Each live pin of a charging inlet needs an insulating end, so that a finger poked into the socket meets no metal and the connector's sleeve reaches the earth pin first.

Take the end face of the pin's 6 mm nose as datum. From it stands a stud: a neck of 2.4 mm diameter, 1.5 long, then a head of 3.4 diameter, 1.3 long. The finished pin must end 4 mm beyond the datum, a length fixed by the charging standard. The connector's sprung sleeve slides over the end onto the nose 10,000 times, sometimes a little off-centre, and may push with 100 N.

The pin can run at up to 100 °C and is silver-plated before it gets to you. The end must stay on for life. 40,000 a year.

Pressing or gluing a loose cap on 40,000 pins a year would leave its hold to each operator. The tip is instead injection moulded straight onto the plated pin, which lies in the mould's parting face. PA6 V0, in a heat-stabilised grade, is flame-retardant and tough enough for the sliding sleeve.

The plastic fills the stud's neck, and the head in front of it is 0.5 mm larger per side, so the tip can only leave by shearing. It covers the head by 1.2 mm in front and about 1 mm at the sides.

Outside, it is a cone from 5.2 mm at the end to 6 mm at the nose, with the end rounded 0.8. That leads an off-centre sleeve on and leaves no step where it passes to metal. A push of 100 N goes into the nose's end face round the neck, 24 mm², at about 4 MPa.

The model, in build123d:

```python
"""Pin tip. The nose's end face, the datum, is at z = -24, and the tip points down from it to z = -28."""

from build123d import *

FACE_Z = 6
PIN_SETBACK = 4
WELL_Z = 38
POWER_PIN = dict(nose=6, collar=11, root=9.1, cord=1.5, barrel=8, bore=5.8, length=16)  # 16 mm2
PIN_COLLAR_L, GLAND_RATIO, PIN_EDGE, PIN_POINT, BARREL_FLOOR, SIGHT_Z, SIGHT_D = 6.9, 1.4, 0.3, 0.8, 2, 10.5, 1
NOSE_L = WELL_Z - FACE_Z - PIN_SETBACK
TIP_L = 4
TIP_END = 5.2
DRILL_POINT = 0.18
STUD_L, STUD_D, STUD_NECK, STUD_NECK_L = 2.8, 3.4, 2.4, 1.5
UP = (Align.CENTER, Align.CENTER, Align.MIN)


def level(z):
    return Plane.XY.offset(z)


def contact_pin(reach, nose, collar, root, cord, barrel, bore, length, stud=False):
    """Nose, collar with its O-ring groove, and crimp barrel with a sight hole. The collar's front is z = 0."""
    with BuildPart() as pin:
        Cylinder(collar / 2, PIN_COLLAR_L, align=UP)
        chamfer(pin.edges().filter_by(GeomType.CIRCLE), PIN_EDGE)
        Cylinder(barrel / 2, PIN_COLLAR_L + length, align=UP)
        chamfer(pin.edges().sort_by(Axis.Z)[-1], PIN_EDGE)
        with Locations(level(-reach)):
            Cylinder(nose / 2, reach, align=UP)
        if stud:  # keys the insulating tip
            with Locations(level(-reach - STUD_L)):
                Cylinder(STUD_NECK / 2, STUD_L, align=UP)
                Cylinder(STUD_D / 2, STUD_L - STUD_NECK_L, align=UP)
        else:
            chamfer(pin.edges().sort_by(Axis.Z)[0], PIN_POINT)
        with BuildSketch(Plane.XZ):
            with Locations((root / 2, PIN_COLLAR_L / 2)):
                Rectangle(cord, GLAND_RATIO * cord, align=(Align.MIN, Align.CENTER))
            with Locations((0, PIN_COLLAR_L + BARREL_FLOOR)):
                Polygon((0, -DRILL_POINT * bore), (bore / 2, 0), (bore / 2, length), (0, length), align=None)
        revolve(mode=Mode.SUBTRACT)
        with BuildSketch(Plane.YZ), Locations((0, SIGHT_Z)):
            Circle(SIGHT_D / 2)
        extrude(amount=barrel, mode=Mode.SUBTRACT)
    return pin.part


def make_power_pin():
    return contact_pin(NOSE_L - TIP_L, **POWER_PIN, stud=True)


with BuildPart() as tip:  # finger guard moulded on a live pin
    with Locations(level(-NOSE_L)):
        Cone(TIP_END / 2, POWER_PIN["nose"] / 2, TIP_L, align=UP)
    fillet(tip.edges().sort_by(Axis.Z)[0], PIN_POINT)
    add(make_power_pin(), mode=Mode.SUBTRACT)

result = tip.part
```
